Design the middle pinion of a three-stage spur gear train, which spins on a fixed 3 mm steel pin and also carries the wheel that drives it. Heights are from the gear case floor; the deck above is at 11.5 mm. The driving wheel is of brass, with 32 teeth of module 0.5; it has a 5.5 mm bore, fills 1.5 to 6.0 mm and brings up to 88 mN m at about 2,750 rpm. The driven steel wheel has 38 teeth, module 0.6 and a profile shift of −0.3, stands 15 mm away and fills 6.5 to 10.8 mm. Everything runs in grease, with no other bearing. Sixty a year.

With 38 teeth at 15 mm and module 0.6, the pinion has 12 teeth. That few would be undercut, so they get a profile shift of 0.3. The root is then 6.06 mm across, which leaves 1.5 mm of wall over the bore.

The piece turns directly on its pin, so I make it of phosphor bronze and save a bush. Tooth forces of 24 and 11 N on 3 × 11.2 mm of bore give about 1 MPa. The bore is 3.08 mm.

Teeth fill the upper 5.35 mm and overlap the driven wheel at both ends. Below them a 5.53 mm spigot takes the driving wheel as a press, against the teeth's underside; a 0.3 mm chamfer starts it. At 0.03 mm it is a heavy press for so thin a wall: the bronze at the bore reaches its yield and the bore closes by about 0.015 mm, which still leaves 0.06 mm of play on the pin. The torque needs nothing like it, so the spigot must change from the 5.53 mm drawn to 0.01 to 0.02 mm over the wheel's reamed bore. That keeps the bronze within two thirds of its yield, and even 0.01 mm presses with nearly 60 MPa, which over 4.5 mm of length and at a friction of 0.1 holds 1.2 N m against the 88 mN m. The total length of 11.2 mm leaves 0.15 mm of float at floor and deck.

CAD program (OpenSCAD, mm):

```openscad
// Second pinion. z = 0 lies 4.5 mm below the gear case floor.

$fn = 96;

FLOOR_Z = 4.5;
HOUSING_Z = 16;
SECOND = [0.6, 12];  // module, teeth
SHIFT = 0.3;
BACKLASH = 0.04;
LOW_TOP = 10.5;
END_FLOAT = 0.15;
GEAR_BORE = 3.08;
SECOND_SEAT = 5.5;
LIGHT_PRESS = 0.03;
CHAMFER = 0.3;

CLUSTER_Z = FLOOR_Z + END_FLOAT;
CLUSTER_TOP = HOUSING_Z - END_FLOAT;

eps = 0.01;

function polar(r, degrees) = r * [cos(degrees), sin(degrees)];

function tip_radius(mod, teeth, shift) = mod * (teeth / 2 + 1 + shift);

// Centre of the circle through three points.
function centre(a, b, c) =
    let (u = b - a, v = c - a, d = 2 * (u.x * v.y - u.y * v.x))
    a + [v.y * (u * u) - u.y * (v * v), u.x * (v * v) - v.x * (u * u)] / d;

// Points of the arc from a through b to c, less than half a turn.
function arc(a, b, c, steps = 8) =
    let (
        m = centre(a, b, c),
        r = norm(a - m),
        from = atan2(a.y - m.y, a.x - m.x),
        to = atan2(c.y - m.y, c.x - m.x),
        sweep = (to - from + 540) % 360 - 180
    )
    [for (i = [0 : steps]) m + polar(r, from + sweep * i / steps)];

// Involute teeth of 20 degrees, one of them on +x.
module toothed(mod, teeth, shift) {
    alpha = 20;
    pitch = mod * teeth / 2;
    tip = tip_radius(mod, teeth, shift);
    base = pitch * cos(alpha);
    root = tip - 2.25 * mod;
    thick = mod * (PI / 2 + 2 * shift * tan(alpha)) - BACKLASH;

    // Half the angle that a tooth spans at radius r.
    function half(r) =
        let (roll = acos(min(base / r, 1)))
        (thick / (2 * pitch) + tan(alpha) - tan(roll)) * 180 / PI - alpha + roll;

    step = 360 / teeth;
    mid = (base + tip) / 2;

    polygon([
        for (k = [0 : teeth - 1])
            let (a = k * step)
            each concat(
                [polar(root, a - half(base))],
                arc(polar(base, a - half(base)), polar(mid, a - half(mid)), polar(tip, a - half(tip))),
                arc(polar(tip, a + half(tip)), polar(mid, a + half(mid)), polar(base, a + half(base))),
                [polar(root, a + half(base))]
            )
    ]);
}

// Upright cylinder from z0 to z1.
module disc(d, z0, z1) {
    translate([0, 0, z0])
        cylinder(d = d, h = z1 - z0);
}

module seat(d) {
    translate([0, 0, CLUSTER_Z])
        cylinder(d1 = d - 2 * CHAMFER, d2 = d, h = CHAMFER);
    disc(d, CLUSTER_Z + CHAMFER, LOW_TOP + eps);
}

difference() {
    union() {
        translate([0, 0, LOW_TOP])
            linear_extrude(CLUSTER_TOP - LOW_TOP)
                toothed(SECOND[0], SECOND[1], SHIFT);
        seat(SECOND_SEAT + LIGHT_PRESS);
    }
    disc(GEAR_BORE, CLUSTER_Z - eps, CLUSTER_TOP + eps);
}
```
